The upper end of an electric cylinder needs a head that guides the rod, closes the barrel and takes the blow if the piston overruns. Datum: the barrel's end face, z pointing out.

- Barrel: aluminium, 110.9 mm outside at its end, turned down for 10 mm.
- Rod: 74.8 mm, sliding and turning a little.
- Guide bush: 85.1 mm outside, 26 mm long, pressed in from the barrel's side. It needs grease.
- Wiper: 87 mm outside, 7 mm wide, at the outer end.
- Four M12 tie rods at ±50 mm pull the head onto the barrel. Their flange nuts are 26 mm across and 12 mm high, and shouldn't stand out.
- Overrun: up to 77 kN outward, through a 98 mm ring buffer inside the barrel.
- The head rides high on a moving leg, in splashes. 24 a year.

The head moves with the leg and gets wet, so I use 6061, like the barrel. It is milled from a sawn block, 136 mm square and 47 mm thick.

The barrel's 111 mm recess, 9 mm deep, and the bush's 85 mm seat behind it are cut in one set-up, because together they line up rod and barrel. The wiper has an 87 mm seat at the other end. Between them a 5 mm collar is left, bored 77 mm, so the aluminium never touches the rod. A 3 mm drilling brings grease to that space from an M6 nipple thread in the side.

Counterbores 28 mm wide and 16 mm deep hide the tie rods' nuts. An overrun adds at most 77/4 = 19 kN to the preload that each nut already holds. With 15 kN of preload, say, that makes at most 34 kN on a ring of about 400 mm², or 85 MPa, which the aluminium bears.

The model, in build123d:

```python
"""Front cap. z = 0 is its rim on the barrel's side, and z points out; the barrel's end face, the brief's datum, lies at z = 9."""

from build123d import *

LEAD_IN = 1  # chamfer at the mouths of the three seats
GREASE_NIPPLE_D = 6
GREASE_WAY = 3
BARREL_SEAT = 111
FRONT_CAP, FRONT_CAP_T, FRONT_CAP_R, FRONT_CAP_RECESS = 136, 47, 6, 9
BUSH_D = 85
BUSH_L = 26
ROD_HOLE = 77
WIPER_D = 87
WIPER_H = 7
BUSH_NIPPLE_Z, NIPPLE_THREAD = (FRONT_CAP_RECESS + BUSH_L + FRONT_CAP_T - WIPER_H) / 2, 8  # feeds the room between bush and wiper
TIE_X = 50
TIE_HOLE = 13
TIE_CBORE = 28
TIE_CBORE_H = 16
METRIC = {4: (0.7, 3.3, 4.5, 7, 4, 3), 5: (0.8, 4.2, 5.5, 8.5, 5, 4), 6: (1, 5, 6.6, 10, 6, 5), 8: (1.25, 6.8, 9, 13, 8, 6),
          10: (1.5, 8.5, 11, 16, 10, 8), 12: (1.75, 10.2, 13.5, 18, 12, 10), 16: (2, 14, 17.5, 24, 16, 14)}
LOW = (Align.CENTER, Align.CENTER, Align.MIN)
HIGH = (Align.CENTER, Align.CENTER, Align.MAX)


def corners(x, y):
    return [(x, y), (-x, y), (-x, -y), (x, -y)]


def at_height(points, z):
    return Locations(*[(x, y, z) for x, y in points])


def circles(part, d, z):
    """The round edges of this diameter about the z axis at this height."""
    return [e for e in part.edges().filter_by(GeomType.CIRCLE) if abs(2 * e.radius - d) < 1e-3 and (e.arc_center - Vector(0, 0, z)).length < 1e-3]


def tapped(d, depth):
    """Blind tapped holes, drilled three pitches deeper than their thread."""
    pitch, core = METRIC[d][:2]
    Cylinder(d / 2, depth, align=HIGH, mode=Mode.SUBTRACT)
    Cylinder(core / 2, depth + 3 * pitch, align=HIGH, mode=Mode.SUBTRACT)


def facing_y(y, z):
    """A place on the side of a piece, whose z points to +y."""
    return Pos(0, y, z) * Rot(-90, 0, 0)


with BuildPart() as cap:
    with BuildSketch():
        RectangleRounded(FRONT_CAP, FRONT_CAP, FRONT_CAP_R)
    extrude(amount=FRONT_CAP_T)
    Hole(ROD_HOLE / 2)
    Cylinder(BARREL_SEAT / 2, FRONT_CAP_RECESS, align=LOW, mode=Mode.SUBTRACT)
    Cylinder(BUSH_D / 2, FRONT_CAP_RECESS + BUSH_L, align=LOW, mode=Mode.SUBTRACT)
    with Locations((0, 0, FRONT_CAP_T)):
        Cylinder(WIPER_D / 2, WIPER_H, align=HIGH, mode=Mode.SUBTRACT)
    chamfer(circles(cap, BARREL_SEAT, 0) + circles(cap, BUSH_D, FRONT_CAP_RECESS) + circles(cap, WIPER_D, FRONT_CAP_T), LEAD_IN)
    with at_height(corners(TIE_X, TIE_X), FRONT_CAP_T):
        CounterBoreHole(TIE_HOLE / 2, TIE_CBORE / 2, TIE_CBORE_H)
    with Locations(facing_y(FRONT_CAP / 2, BUSH_NIPPLE_Z)):
        tapped(GREASE_NIPPLE_D, NIPPLE_THREAD)
        Hole(GREASE_WAY / 2, FRONT_CAP / 2)

result = cap.part
```
